For a small parallel gripper that picks up objects of up to 130 g:

- Two fingers per gripper, left and right, so 40,000 a year.
- Datum: the pin of the inner link; x points to the fingertip, y away from the object.
- Two 3.6 mm steady pins carry the finger, at (0, 0) and (-3, 10). Each passes through a link whose plates leave a gap of 25.2 mm, centred on the finger.
- The links keep the finger parallel, but their pivots have about 0.2 mm of play.
- A glued foam pad, 19.8 × 13.6 × 1.5 mm, faces the object. Its gripping face must reach y = -15.5 at the tip, where it meets the other finger's.
- The tip lies about 36 mm ahead of the datum.
- Grip force is up to 8 N on the pad. Pupils handle it, and it will be knocked.

One mould can serve both sides if the finger is the same above and below its middle plane. I make it so, and the left finger is the right one turned over.

ABS is tough, takes glue for the pad and costs little. The body is 14 mm thick, just wider than the pad. Solid, it would sink and cool slowly, so pockets from both faces leave a 2 mm web, a 2 mm rim and three ribs 1.8 mm thick. Round both pins the outline and the solid left between the pockets keep to a radius of 4 mm, which leaves a wall of 2.1 mm round the bores. An outline of 5.5 mm radius at the datum and 6.3 mm at the other pin would be up to 3.6 mm and 4.4 mm thick from the bore to the outside, and would sink there and cool slowly.

Hubs 7 mm across widen the finger to 24.7 mm at the pins, which leaves 0.25 mm on each side in the links. The long bores keep it from rocking sideways.

The pivots are only 10.4 mm apart, so 0.2 mm of play lets the finger lean back by just over 1° under load. The pad's seat is toed in by 1.2° to make up for it, and the pads then close nearly flat on the object.

The model, in build123d:

```python
"""Finger. The right finger, with its origin on the inner link's pin; turned over it is the left one."""

import math
from build123d import *

WALL = 2
DRAFT = 1
LOW_DRAFT = 0.5
LEAD_IN = 0.4
INNER_PIVOT, OUTER_PIVOT = (66, 19.5), (63, 29.5)
LINK_HALF_T = 14.8
LINK_PLATE = 2.2
PIVOT = 3.6
FINGER_HALF_T, FINGER_PAD, FINGER_HEEL, FINGER_L, FINGER_RIBS = 7, -15.5, 14, 36, [-8.5, -3, 2.5]
PAD_T = 1.5
FINGER_TOE = 1.2
PIVOT_PLAY = 0.12


def sin(degrees):
    return math.sin(math.radians(degrees))


def cos(degrees):
    return math.cos(math.radians(degrees))


def tan(degrees):
    return math.tan(math.radians(degrees))


def polar(radius, angle, centre=(0, 0)):
    return (centre[0] + radius * cos(angle), centre[1] + radius * sin(angle))


FINGER_SPAN = (OUTER_PIVOT[0] - INNER_PIVOT[0], OUTER_PIVOT[1] - INNER_PIVOT[1])
PAD_L = FINGER_L - FINGER_HEEL - 2.2
PAD_PLACE = Pos(FINGER_L - 1.2, FINGER_PAD) * Rot(0, 0, -FINGER_TOE)  # on the tip of the pad's face


def polygon(corners):
    """A face through corners (x, y) or (x, y, fillet radius)."""
    face = Face(Wire.make_polygon([c[:2] for c in corners]))
    for x, y, radius in (c for c in corners if len(c) > 2):
        face = face.fillet_2d(radius, [face.vertices().sort_by_distance((x, y, 0))[0]])
    return face if face.normal_at().Z > 0 else -face


def rectangle(x0, x1, y0, y1, *radius):
    return polygon([(x0, y0, *radius), (x1, y0, *radius), (x1, y1, *radius), (x0, y1, *radius)])


def disc(radius, at=(0, 0)):
    return Pos(*at) * Face(Wire.make_circle(radius))


def hull(circles):
    """The face that a belt takes round circles (x, y, radius), given anticlockwise; a radius of 0 is a corner."""
    pairs = list(zip(circles, circles[1:] + circles[:1]))
    normals = [math.degrees(math.atan2(b[1] - a[1], b[0] - a[0]) - math.acos((a[2] - b[2]) / math.dist(a[:2], b[:2]))) for a, b in pairs]
    edges = []
    for k, (a, b) in enumerate(pairs):
        turn = (normals[k] - normals[k - 1]) % 360
        if a[2]:
            edges.append(Edge.make_three_point_arc(*(polar(a[2], normals[k - 1] + turn * part, a) for part in (0, 0.5, 1))))
        edges.append(Edge.make_line(polar(a[2], normals[k], a), polar(b[2], normals[k], b)))
    return Face(Wire(edges))


def inset(face, by):
    return Face(face.outer_wire().offset_2d(-by, Kind.INTERSECTION)) if by else face


def prism(face, z0, z1, draft=0):
    """The outline lies at z0 and narrows toward z1 by the draft angle; a negative angle widens it."""
    way = math.copysign(1, z1 - z0)
    solid = Solid.extrude(Pos(0, 0, z0) * face, (0, 0, z1 - z0))
    sides = [f for f in solid.faces() if abs(f.normal_at().Z) < 0.5]
    return solid.draft(sides, Plane((0, 0, z0), z_dir=(0, 0, way)), draft) if draft else solid


def peg(d, z0, z1, at=(0, 0), draft=LOW_DRAFT):
    """A round boss or hole, d across at z0, that narrows toward z1."""
    plane = Plane((at[0], at[1], z0), x_dir=(1, 0, 0), z_dir=(0, 0, z1 - z0))
    length = abs(z1 - z0)
    return Solid.make_cone(d / 2, d / 2 - length * tan(draft), length, plane) if draft else Solid.make_cylinder(d / 2, length, plane)


def turned(profile, at=(0, 0)):
    """A profile of (radius, z) or (radius, z, fillet) revolved about z."""
    return Pos(at[0], at[1]) * Solid.revolve(Plane.XZ * polygon(profile), 360, Axis.Z)


def bore(d, z0, z1, at=(0, 0), lead=LEAD_IN, draft=0):
    """A seat, d across at its mouth z0, with a lead-in there."""
    floor = d / 2 - (abs(z1 - z0) - lead) * tan(draft)
    return turned([(0, z0), (d / 2 + lead, z0), (d / 2, z0 + math.copysign(lead, z1 - z0)), (floor, z1), (0, z1)], at)


def on_unit(place, point):
    return tuple((place * Pos(*point)).position)[:2]


def finger_outline():
    heel, tip = ((*on_unit(PAD_PLACE, (x, PAD_T + r)), r) for x, r in ((-PAD_L, 1), (0, 1.2)))
    return hull([(0, 0, 4), heel, tip, (*FINGER_SPAN, 4)])  # leaves a wall of 2.1 round the bores


pivots, hub = [(0, 0), FINGER_SPAN], LINK_HALF_T - LINK_PLATE - 0.25
pockets = inset(finger_outline(), WALL) - [disc(4), disc(4, FINGER_SPAN)] - [rectangle(-20, 50, y - 0.9, y + 0.9) for y in FINGER_RIBS] - rectangle(-20, 50, -30, FINGER_PAD + PAD_T + WALL + 0.5)
with BuildPart() as finger:
    for way in (-1, 1):
        add(prism(finger_outline(), 0, way * FINGER_HALF_T, LOW_DRAFT))
        add([prism(face, way, way * FINGER_HALF_T, -LOW_DRAFT) for face in pockets.faces() if face.area > 12], mode=Mode.SUBTRACT)
        add([peg(7, way * FINGER_HALF_T, way * hub, at, DRAFT) for at in pivots])
    add([bore(PIVOT + PIVOT_PLAY + 0.2, way * hub, 0, at, 0.3, LOW_DRAFT) for at in pivots for way in (-1, 1)], mode=Mode.SUBTRACT)

result = finger.part
```
